The protective earth of a 400 A busway runs from joint to joint. On the way it must also earth the housing and two contacts of a tap-off outlet. Origin: centre of the housing; x across, y along, z up.

- Joint packs: each takes a blade 60 high and 2 thick, centred on x -29, z 0, bare from y ±305 to ±350.
- Housing: out to y ±250 the bar stands pressed against a film-wrapped bar, centred on x -9.6. It leaves through a throat that reaches x ±15 and ends at y ±251.5. Its edges must not cut the film.
- Outlet: a channel's flange has its upper face at z 32, from x -11.4 outward. At y ±64.5 an earth contact, 32 long, is pulled down toward that face by two M5 screws at x -26, 16 apart. Both contact and flange need a direct path to the bar.
- Fault: 12 kA for 1 s.
- Quantity: 3,000 a year.

An earth path is best without joints, so the two branches to the outlet are lugs of the bar itself. They fold over onto the channel's flange, and the contacts' screws clamp them there. Each is 32 wide. Together they measure 2 x 32 x 2 = 128 mm², slightly more than the bar's 120.

The bar is laser-cut from 2 mm sheet with its lugs, brushed until the edges are round, folded and tinned. I chose 1350 because it is soft: the lugs bend to an inside radius of only 2, equal to the thickness. Four 5.5 holes pass the M5 screws.

Each end steps out by 19.4 between y 257.5 and 292.5, with bends of 20 mm radius. The first bend starts at about 252, just past the throat, and the second ends before the bare contact length.

At 12 kA the bar carries 12,000/120 = 100 A/mm². I estimate a rise of 165 K in one second, still to be tested.

CAD program (build123d, mm):

```python
"""Earth bar. Its x = 0 is the middle of the straight run, at x -9.6 from the housing's centre; y and z are the housing's."""

from build123d import *

OVERALL_L = 700
SIDES = (-1, 1)
BAR_H = 60
BAR_T = 4
EARTH_T = 2
FILM = 0.4  # two full turns of 0.2 polyester, which start and end under the bar's lower edge: no lap adds to the stack's width
END_PITCH = 14  # pole pitch of the joint packs
KNEE_Y = 257.5
FAN_L = 35
BEND_R = 20
STACK_PITCH = BAR_T + 2 * FILM
STACK_W = 4 * STACK_PITCH + EARTH_T + 2 * FILM
STEP = {"PE": -2, "L3": -1, "L2": 0, "L1": 1, "N": 2}  # each pole's place, counted from the straight bar
THICK = {pole: EARTH_T if pole == "PE" else BAR_T for pole in STEP}
MIDDLE_X = STACK_W / 2 - 2.5 * STACK_PITCH
STACK_X = {pole: MIDDLE_X + step * STACK_PITCH + (BAR_T - THICK[pole]) / 2 for pole, step in STEP.items()}
FAN = {pole: MIDDLE_X + step * END_PITCH - STACK_X[pole] for pole, step in STEP.items()}
LIVE = ("L1", "L2", "L3", "N")
TAB_PITCH = 43
TAB_Y = {pole: (place - 1.5) * TAB_PITCH for place, pole in enumerate(LIVE)}
EARTH_Y = TAB_Y["N"]  # one earth contact at each end of the outlet's row of contacts, so that a plug-in box meets earth first even when tilted
EARTH_L = 32
LUG_R = EARTH_T
LUG_END_X = -30.5
BOND_X = -26
BOND_PITCH = 16
BOND_SPOTS = [(BOND_X, end * EARTH_Y + side * BOND_PITCH / 2) for end in SIDES for side in SIDES]
BOND_MOUTH = 5.5


def patch(u0, v0, u1, v1):
    """A rectangle between two corners."""
    with BuildSketch() as sketch:
        with Locations(((u0 + u1) / 2, (v0 + v1) / 2)):
            Rectangle(abs(u1 - u0), abs(v1 - v0))
    return sketch.sketch


def bar_section(pole, skin=0):
    """Flat bar, grown by a skin."""
    with BuildSketch() as section:
        if pole in LIVE:
            SlotOverall(BAR_H + 2 * skin, BAR_T + 2 * skin, rotation=90)
        else:
            Rectangle(EARTH_T + 2 * skin, BAR_H + 2 * skin)
            if skin:
                fillet(section.vertices(), skin)
    return section.sketch


def fanned_strip(pole, length, skin=0):
    """A pole's section, grown by a skin, along its path: straight in the housing, set out to the joint's pitch at both ends."""
    half = length / 2
    fan = FAN[pole] if STEP[pole] and half > KNEE_Y else 0
    with BuildPart() as strip:
        with BuildSketch(Plane.XZ.offset(half)):
            with Locations((fan, 0)):
                add(bar_section(pole, skin))
        if fan:
            with BuildLine():
                FilletPolyline((fan, -half), (fan, -KNEE_Y - FAN_L), (0, -KNEE_Y), (0, KNEE_Y), (fan, KNEE_Y + FAN_L), (fan, half), radius=BEND_R)
            sweep()
        else:
            extrude(amount=-length)
    return strip.part


def earth_lugs():
    """They are bent from the earth bar itself, so the earth path has no weld"""
    top, face = BAR_H / 2, EARTH_T / 2
    with BuildPart() as lugs:
        with BuildSketch(*[Plane.XZ.offset(end * EARTH_Y) for end in SIDES]):
            with Locations((-face - LUG_R, top)):
                Circle(LUG_R + EARTH_T)
                Circle(LUG_R, mode=Mode.SUBTRACT)
                Rectangle(BAR_H, BAR_H, align=Align.MIN, mode=Mode.INTERSECT)
            add(patch(LUG_END_X - STACK_X["PE"], top + LUG_R, -face - LUG_R, top + LUG_R + EARTH_T))
        extrude(amount=EARTH_L / 2, both=True)
    return lugs.part


with BuildPart() as bar:
    add(fanned_strip("PE", OVERALL_L))
    add(earth_lugs())
    with Locations(*[(x - STACK_X["PE"], y) for x, y in BOND_SPOTS]):
        Hole(BOND_MOUTH / 2)

result = bar.part
```
